Coins up to 26 mm across and 2.4 mm thick slide over the top of this front panel into a robot money box when the robot's head tips back. The panel stands between two 3 mm side walls whose inner faces are 66 mm apart; from its lower edge, each wall has slots 9.2 mm high and 3.2 mm wide at 8 and 38 mm and a 2.4 mm hole at 23 mm, and the 3 mm floor has slots 9.2 × 3.2 mm at 16 mm to each side of the middle. The shut head ends at 52.5 mm, and its chin, 44 mm wide, reaches down to 44.5 mm in the panel's plane. It must come apart with a screwdriver, stand a child's 20 N push, and be made 20,000 times a year for indoor use.

The chin sets the mouth. A notch 45 mm wide and 8 mm deep in the top edge leaves 0.5 mm at each side of the chin and below it, so the head shuts without rubbing. With the head open, the notch is a sill 44 mm up, and a 26 mm coin has 19 mm of side room. The corners are rounded to 1.5 mm.

The panel is laser cut from 3 mm plywood, 66 mm wide to fill the space between the walls. Four side tabs and two at the bottom, each 9 × 3 mm, end flush with the neighbours' outer faces. Thin L-shaped slits let their outer fingers give where a slot is tight.

At 23 mm each side edge has a slit 1.7 mm wide and 7.5 mm deep. An 8 mm tapping screw through the wall bites 5 mm into it, which holds the corner without glue or a nut.

The model, in CadQuery:

```python
"""Belly."""

import cadquery as cq

PLY = 3
TAB = 9
TAB_LEAD = 0.5
RELIEF = 0.4                    # the slits that let a tab's outer fingers give in a tight slot
RELIEF_AT = 2.2
RELIEF_IN = 2.8
RELIEF_OUT = 3
PILOT = 1.7
SLIT_DEPTH = 7.5                # a corner screw comes through the wall and bites into a slit in this panel's edge
BODY_H = 52
INNER_X = 33
DECK_TAB_X = 16
BELLY_TABS, BELLY_SCREW = (8, 38), 23
MOUTH_W, MOUTH_H, MOUTH_R = 45, 8, 1.5


def place(tool, u, v, angle):
    return tool.rotate((0, 0, 0), (0, 0, 1), angle).translate((u, v, 0))


def tabs(panel, places, width=TAB):
    w, top = width / 2, PLY - TAB_LEAD
    tab = (
        cq.Workplane("XY")
        .polyline([(-w, 0), (w, 0), (w, top), (w - TAB_LEAD, PLY), (TAB_LEAD - w, PLY), (-w, top)])
        .close()
        .extrude(PLY)
    )
    relief = (
        cq.Workplane("XY")
        .pushPoints([(s * RELIEF_AT, (PLY - RELIEF_IN) / 2) for s in (-1, 1)])
        .rect(RELIEF, PLY + RELIEF_IN)
        .extrude(PLY)
    )
    relief = relief.union(
        cq.Workplane("XY")
        .pushPoints([(s * (RELIEF_AT + RELIEF_OUT / 2), -RELIEF_IN) for s in (-1, 1)])
        .rect(RELIEF_OUT + RELIEF, RELIEF)
        .extrude(PLY)
    )
    for u, v, angle in places:
        panel = panel.union(place(tab, u, v, angle)).cut(place(relief, u, v, angle))
    return panel


def screw_slits(panel, places):
    slit = cq.Workplane("XY").rect(PILOT, 2 * SLIT_DEPTH).extrude(PLY)
    for u, v, angle in places:
        panel = panel.cut(place(slit, u, v, angle))
    return panel


def both_edges(heights):
    return [(s * INNER_X, v, -s * 90) for s in (-1, 1) for v in heights]


panel = (
    cq.Workplane("XY")
    .box(2 * INNER_X, BODY_H, PLY, centered=(True, False, False))
    .cut(cq.Workplane("XY").center(0, BODY_H).rect(MOUTH_W, 2 * MOUTH_H).extrude(PLY))
    .edges("|Z and (not (<X or >X))")
    .fillet(MOUTH_R)
)
panel = tabs(panel, both_edges(BELLY_TABS) + [(x, 0, 180) for x in (-DECK_TAB_X, DECK_TAB_X)])
panel = screw_slits(panel, both_edges([BELLY_SCREW]))

result = panel
```
